The spring mechanism of a two-pole breaker turns between two upright walls. Design the piece that forms them; 200,000 a year.

Positions (ahead, up) in mm are from the case's centre and its floor pads.

- M3 screws come up through the floor at 18.6 behind and 15.1 ahead.
- Crossbar: 10 mm journal at (−8, 12), entering from below. A 3 mm pin, 20 mm ahead of its axis, must stop it 25° above level.
- Trip bar at (−26, 27): a 3 mm journal on the left; on the right a 4.4 mm shaft that slides in from behind.
- 3 mm pins with 2.2 mm tails, riveted on the right: (−19, 32), (15.4, 32), (16.1, 39.8).
- Handle yoke: round feet of 2.5 mm radius at (1.2, 28.5), set in from above. It leans 25.7° ahead and 15.4° back. Springs pull each foot down with up to 79 N.
- A latch 16.3 mm wide turns between the walls; guides in the bay leave 19.5 mm.

Every fixed pivot of the mechanism has to keep its place relative to the others, so one stamping in 1.2 mm DC01 steel, zinc plated, holds them all. Bent to a U 19.2 mm wide, it leaves 16.8 mm inside for the 16.3 mm latch.

What goes in later decides which openings are closed. The crossbar's 10.2 mm slots open downward, the trip bar's right-hand fork opens to the rear, and the yoke's notches open upward. The springs hold the yoke's feet down in them at 79 / (5 × 1.2) = 13 MPa.

A curved slot, 3.3 mm wide, lets the crossbar's pin travel and ends where the bar has turned 25°, so no separate stop is needed.

The pin holes are 3.15 mm on the left and 2.35 mm on the right. Each pin's shoulder meets the right wall, and riveting cannot draw the walls together.

Collars raised 1 mm from the feet give the M3 screws 2.2 mm of thread. The rear foot is bent from the left wall alone.

CAD program (FreeCAD, mm):

```python
"""Frame.

x runs across from the middle between the walls, y ahead from the case's centre, z up from the back of the case, 6 mm below its floor pads.
"""

from math import atan2, cos, degrees, radians, sin, tan

import FreeCAD as App
import Part
from FreeCAD import Vector

PAD = 6
COLLAR_H = 1
CROSSBAR = Vector(-8, 18)
ARM_PIN = Vector(12, 18)
LINK_PIN = Vector(4.1, 46.8)
CRADLE, YOKE, LATCH, TRIP_BAR = Vector(15.4, 38), Vector(1.2, 34.5), Vector(-19, 38), Vector(-26, 33)
ON = -25.7
RESET = 15.4
THROW = 19.5
OPENING = 25
STEEL_T = 1.2
STEEL_R = 0.8
PIN_D = 3
HOLE_D = 3.15
SHOULDER = 0.4
FRAME_X, BRIDGES, JOURNAL_D = 9.6, ((-22.5, -14.7), (11.2, 19)), 10
FOOT_R = 2.5
YOKE_FRONT = 87
YOKE_REAR = 118
BOSS_R = 3.3
SHAFT_D = 4.4


def polar(length, angle):
    return Vector(length * cos(radians(angle)), length * sin(radians(angle)))


def turned(point, angle, about=Vector()):
    return about + App.Rotation(Vector(0, 0, 1), angle).multVec(point - about)


def heading(vector):
    return degrees(atan2(vector.y, vector.x))


CRANK = (ARM_PIN - CROSSBAR).Length
CRADLE_BACK = heading(LINK_PIN - CRADLE) - 90
STOP_PIN = turned(CRADLE + polar(6.2, CRADLE_BACK + 90) + polar(BOSS_R + PIN_D / 2, CRADLE_BACK), -THROW, CRADLE)  # stops the lever that turns about CRADLE when the breaker trips, and strikes its link to fold it


def line(start, end):
    return Part.LineSegment(start, end).toShape()


def arc(start, middle, end):
    return Part.Arc(start, middle, end).toShape()


def outline(*corners):
    """A face through corners (a, b) or (a, b, radius)."""
    points = [Vector(*corner[:2]) for corner in corners]
    bends = []
    for i, point in enumerate(points):
        if corners[i][2:]:
            radius = corners[i][2]
            back = (points[i - 1] - point).normalize()
            ahead = (points[(i + 1) % len(points)] - point).normalize()
            half = back.getAngle(ahead) / 2
            reach = radius / tan(half)
            middle = point + (back + ahead).normalize() * (radius / sin(half) - radius)
            bends.append((point + back * reach, middle, point + ahead * reach))
        else:
            bends.append((point,))
    edges = []
    for i, bend in enumerate(bends):
        edges.append(line(bends[i - 1][-1], bend[0]))
        if len(bend) == 3:
            edges.append(arc(*bend))
    return Part.Face(Part.Wire(edges))


def corner(point, *radius):
    return (point.x, point.y, *radius)


def mirrored(*corners):
    """Corners of the right half, and those of the left half after them."""
    return [*corners, *[(-a, *rest) for a, *rest in reversed(corners)]]


def slot(start, end, width):
    """A straight slot between the centres of its round ends."""
    along = (end - start).normalize() * (width / 2)
    across = Vector(-along.y, along.x)
    return Part.Face(Part.Wire([
        line(start - across, end - across),
        arc(end - across, end + along, end + across),
        line(end + across, start + across),
        arc(start + across, start - along, start - across),
    ]))


def arc_slot(centre, radius, a0, a1, width):
    """A slot along an arc from angle a0 to a1."""
    r, middle = width / 2, (a0 + a1) / 2
    inner, outer = radius - r, radius + r
    return Part.Face(Part.Wire([
        arc(centre + polar(outer, a0), centre + polar(outer, middle), centre + polar(outer, a1)),
        arc(centre + polar(outer, a1), centre + polar(radius, a1) + polar(r, a1 + 90), centre + polar(inner, a1)),
        arc(centre + polar(inner, a1), centre + polar(inner, middle), centre + polar(inner, a0)),
        arc(centre + polar(inner, a0), centre + polar(radius, a0) + polar(r, a0 - 90), centre + polar(outer, a0)),
    ]))


def side(face, x0, x1):
    """A side view (u, h), extruded across."""
    solid = face.extrude(Vector(0, 0, x1 - x0))
    solid.Placement = App.Placement(Vector(x0, 0, 0), App.Rotation(Vector(1, 1, 1), 120))
    return solid


def rod(centre, d, x0, x1):
    """A cylinder across, about the point (u, h)."""
    return Part.makeCylinder(d / 2, x1 - x0, Vector(x0, centre.x, centre.y), Vector(1, 0, 0))


def about(middle, half):
    return middle - half, middle + half


def channel(half, web, leg, t=STEEL_T, r=STEEL_R):
    """A long U of strip, twice `half` wide outside, with its web's outside at `web` and its legs' ends at `leg`."""
    face = outline(*mirrored((half, web, r + t), (half, leg), (half - t, leg), (half - t, web + t, r)))
    solid = face.extrude(Vector(0, 0, 140))
    solid.Placement = App.Placement(Vector(0, 70, 0), App.Rotation(Vector(1, 0, 0), 90))
    return solid


def pin_holes(centre, d, half):
    """For a shouldered pin: its body passes the left wall, its tail the right one."""
    return [rod(centre, d, -half, 0), rod(centre, d - 2 * SHOULDER, 0, half)]


def yoke_edge(lean, edge, length):
    """A point on the front or rear edge of the yoke's leg, from its pivot."""
    return turned(polar(FOOT_R, edge + (-90 if edge == YOKE_FRONT else 90)) + polar(length, edge), lean)


(b0, b1), (b2, b3) = BRIDGES
relief, arch, lug, top = PAD + 3, CROSSBAR.y - 1.5, about(TRIP_BAR.y, 5), STOP_PIN.y + 3.5
notch = [
    corner(YOKE + yoke_edge(ON - 1.5, YOKE_FRONT, 18.5), 1.5),
    corner(YOKE + yoke_edge(ON - 1.5, YOKE_FRONT, 0)),
    corner(YOKE + yoke_edge(RESET + 1.5, YOKE_REAR, 0)),
    corner(YOKE + yoke_edge(RESET + 1.5, YOKE_REAR, 13), 1.5),
]
view = outline((b0, PAD), (b1, PAD), (b1, arch, 0.6), (0, arch, 3), (b2, relief, 0.6), (b2, PAD), (b3, PAD), (b3, relief, 1), (15.5, 12.5, 2), (15.5, 27, 5), (b3, 33, 5), (b3, top, 2), *notch,
               (-22, LATCH.y + 4, 2), (-24, lug[1], 1), (TRIP_BAR.x - 3.2, lug[1], 1), (TRIP_BAR.x - 3.2, lug[0], 1), (b0, lug[0], 2))

part = channel(FRAME_X, PAD, 60).common(side(view, -FRAME_X, FRAME_X))

# the rear foot is bent from the left wall; the right one stands on the floor
part = part.cut(Part.makeBox(FRAME_X - 5.5, b1 - b0, relief - PAD, Vector(5.5, b0, PAD)))
part = part.fuse(Part.makeBox(STEEL_T, b1 - b0, relief - PAD, Vector(FRAME_X - STEEL_T, b0, PAD))).removeSplitter()

cuts = [
    rod(TRIP_BAR, HOLE_D, -FRAME_X, FRAME_X),
    rod(YOKE, 2 * (FOOT_R + 0.08), -FRAME_X, FRAME_X),
    side(slot(CROSSBAR - Vector(0, 12), CROSSBAR, JOURNAL_D + 0.2), -FRAME_X, FRAME_X),
    side(arc_slot(CROSSBAR, CRANK, -2, OPENING - degrees(0.15 / CRANK), PIN_D + 0.3), -FRAME_X, FRAME_X),
    side(slot(TRIP_BAR - Vector(8, 0), TRIP_BAR, SHAFT_D + 0.2), 0, FRAME_X),
]
for centre in (CRADLE, STOP_PIN, LATCH):
    cuts += pin_holes(centre, HOLE_D, FRAME_X)
for tool in cuts:
    part = part.cut(tool)

for bridge in BRIDGES:
    u = sum(bridge) / 2
    part = part.fuse(Part.makeCylinder((3 + STEEL_T) / 2, COLLAR_H, Vector(0, u, PAD + STEEL_T)))
    part = part.cut(Part.makeCylinder(3 / 2, STEEL_T + COLLAR_H, Vector(0, u, PAD)))  # M3

result = part.removeSplitter()
Part.show(result)
```
